Background: a 60 mm fan must feed fins that spread 78 mm wide, and something has to carry the fan and guide its air. Sizes in mm; x from the processor's centre toward the inlet, y across, z from the base's top.
- Fan: outlet face at x = 25, axis at z = 30.3, 60 square, fixed by 4.2 rivets on a 50 square that allow 1 mm of grip here.
- Fins up to y = ±28.8 begin at x = 20. Beyond y = ±22 they are 58.9 high at the front. Fins from ±28.8 to ±38.8 begin at x = -6.
- Nuts at (0, ±34.4) are 7.6 across and need a driver from above.
- The base has M3 threads at (28, ±34.7) for countersunk screws and is 78 wide.
- Top limit: z = 67.
- Dry air at 35 °C; 50,000 a year.

One folded sheet can hold the fan, widen the duct and stand on the base. I choose 5052-H32 aluminium, 1 mm thick: it bends well at a 1 mm inside radius and matches the rivets' grip.

The front wall takes the fan. Its opening is 57 mm wide but only 53 high, as a full circle would leave almost no metal at the top edge. Beside the fan, wings lean back 20° out to the full 78 mm, and side walls run back to x = 6, which leaves the middle nuts open to a driver.

Flaps folded in at the top close the outer parts of the duct and pass 0.4 mm above the lower fins. Two feet fold outward under the wings, each with a countersunk 3.3 mm hole over its thread. Reliefs of 0.7 mm at the bend ends keep the sheet from tearing.

All of it comes from one progressive die.

The part in FreeCAD (millimetres):

```python
"""Shroud."""

import FreeCAD as App
import Part
from FreeCAD import Vector
from math import acos, cos, radians, sin, sqrt, tan

SIDES = (1, -1)
cpu_h = 3.7
cpu_z = 1.8
grease_t = 0.1
block_t = 1.5
block_z = cpu_z + cpu_h + grease_t
base_w = 78
base_t = 4
base_z = block_z + block_t
deck = base_z + base_t
screw_x, screw_y = 28, 34.7
fin_h = 60.3
fin_r = 1
top = deck + fin_h
fan_w = 60
fan_x = 25
fan_pitch = 50
fan_hole = 4.3
fan_holes = [(i * fan_pitch / 2, j * fan_pitch / 2) for i in SIDES for j in SIDES]
fan_z = top - fan_w / 2  # flush with the fins, clear of the base
sheet_t, sheet_r = 1, 1
bend_r = sheet_r + sheet_t
wing_angle, shroud_rear, flap_y, flap_gap = 20, 6, 22.8, 0.4
vent_d, vent_h = 57, 53
foot_x, foot_y, foot_r, foot_hole, foot_sink = 32, 38.6, 2, 3.3, 4.7
bend_relief = 0.7
wall_h = fin_h - sheet_t - flap_gap
corner_x = fan_x - (base_w - fan_w) / 2 * tan(radians(wing_angle))
knee_set, corner_set = (bend_r * tan(radians(a / 2)) for a in (wing_angle, 90 - wing_angle))
wing_l = (base_w - fan_w) / 2 / cos(radians(wing_angle)) - knee_set - corner_set
wing = App.Placement(Vector(fan_x, fan_w / 2, 0), App.Rotation(Vector(0, 0, 1), wing_angle)) * App.Placement(Vector(0, knee_set, 0), App.Rotation())  # x out of the wing's face, y along it


def outline(points):
    """A face from corners (x, y) or (x, y, radius)."""
    corners = []
    for i, (x, y, *radius) in enumerate(points):
        corner = Vector(x, y, 0)
        if not radius:
            corners.append([corner])
            continue
        r = radius[0]
        before, after = points[i - 1], points[(i + 1) % len(points)]
        back = (Vector(before[0], before[1], 0) - corner).normalize()
        ahead = (Vector(after[0], after[1], 0) - corner).normalize()
        half = back.getAngle(ahead) / 2
        inward = (back + ahead).normalize()
        corners.append([
            corner + back * (r / tan(half)),
            corner + inward * (r / sin(half) - r),
            corner + ahead * (r / tan(half)),
        ])
    edges = []
    for last, here in zip(corners[-1:] + corners[:-1], corners):
        edges.append(Part.LineSegment(last[-1], here[0]).toShape())
        if len(here) == 3:
            edges.append(Part.Arc(*here).toShape())
    return Part.Face(Part.Wire(edges))


def lean(height, angle):
    return height * tan(radians(angle))


def vent_outline():
    """The fan's opening about its middle: a circle with flats above and below."""
    r, h = vent_d / 2, vent_h / 2
    flat = sqrt(r * r - h * h)
    turn = acos(flat / r) / 2
    quarter = [(flat, h), (r, r * tan(turn), r - 0.1)]
    half = quarter + [(p[0], -p[1], *p[2:]) for p in quarter[::-1]]
    return half + [(-p[0], -p[1], *p[2:]) for p in half]


def foot_outline():
    a, b = (wing.multVec(Vector(sheet_r, along, 0)) for along in (0, wing_l))
    return [(a.x, a.y), (foot_x, a.y, foot_r), (foot_x, foot_y, foot_r), (b.x + (foot_y - b.y) / tan(radians(wing_angle)), foot_y), (b.x, b.y)]


def flap_outline():
    y, root = base_w / 2 - bend_r, corner_x - corner_set
    return [(shroud_rear, y), (shroud_rear, flap_y, fin_r), (fan_x, flap_y, fin_r), (fan_x, fan_w / 2), (corner_x + lean(bend_r, wing_angle), y), (root, y)]


def bend(origin, across, up, run):
    """A quarter bend about the origin, with a strip down to the wall."""
    mid = cos(radians(45))

    def at(a, b):
        return origin + across * a + up * b

    strip = Part.makePolygon([at(sheet_r, 0), at(sheet_r, -bend_relief), at(bend_r, -bend_relief), at(bend_r, 0)])
    outer = Part.Arc(at(bend_r, 0), at(bend_r * mid, bend_r * mid), at(0, bend_r)).toShape()
    end = Part.LineSegment(at(0, bend_r), at(0, sheet_r)).toShape()
    inner = Part.Arc(at(0, sheet_r), at(sheet_r * mid, sheet_r * mid), at(sheet_r, 0)).toShape()
    return Part.Face(Part.Wire(strip.Edges + [outer, end, inner])).extrude(run)


y, root, low = base_w / 2, corner_x - corner_set, bend_r + bend_relief
inner = sheet_t / bend_r

# front, wing and side
part = outline([
    (fan_x, 0), (fan_x, fan_w / 2, bend_r), (corner_x, y, bend_r), (shroud_rear, y), (shroud_rear, y - sheet_t),
    (corner_x - corner_set * inner, y - sheet_t, sheet_r), (fan_x - sheet_t, fan_w / 2 - knee_set * inner, sheet_r), (fan_x - sheet_t, 0),
]).extrude(Vector(0, 0, wall_h))

# reliefs beside the foot
part = part.cut(Part.makeBox(base_w, base_w, low, Vector(root, fan_w / 2 - knee_set - bend_relief, 0)))

# relief beside the flap
past_wing = Part.makeBox(base_w, base_w, low, Vector(-base_w / 2, wing_l, fin_h - low))
past_wing.Placement = wing
part = part.cut(past_wing)

# the bends of flap and foot
flap_bend = bend(Vector(root, y - bend_r, fin_h - bend_r), Vector(0, 1, 0), Vector(0, 0, 1), Vector(shroud_rear - root, 0, 0))
foot_bend = bend(Vector(sheet_r, 0, bend_r), Vector(-1, 0, 0), Vector(0, 0, -1), Vector(0, wing_l, 0))
foot_bend.Placement = wing

flap = outline(flap_outline()).extrude(Vector(0, 0, sheet_t))
flap.translate(Vector(0, 0, fin_h - sheet_t))
foot = outline(foot_outline()).extrude(Vector(0, 0, sheet_t))
hole = Part.makeCylinder(foot_hole / 2, sheet_t, Vector(screw_x, screw_y, 0))
sink = Part.makeCone(0, foot_sink / 2, foot_sink / 2, Vector(screw_x, screw_y, sheet_t - foot_sink / 2))
part = part.multiFuse([flap_bend, foot_bend, flap, foot]).cut(hole).cut(sink).removeSplitter()
part = part.fuse(part.mirror(Vector(0, 0, 0), Vector(0, 1, 0))).removeSplitter()

# fan 60 seat
vent = outline(vent_outline()).extrude(Vector(0, 0, sheet_t))
vent.Placement = App.Placement(Vector(fan_x - sheet_t, 0, fan_z - deck), App.Rotation(Vector(1, 1, 1), 120))
part = part.cut(vent)
for across, up in fan_holes:
    part = part.cut(Part.makeCylinder(fan_hole / 2, sheet_t, Vector(fan_x - sheet_t, across, fan_z - deck + up), Vector(1, 0, 0)))

result = part.removeSplitter()
Part.show(result)
```
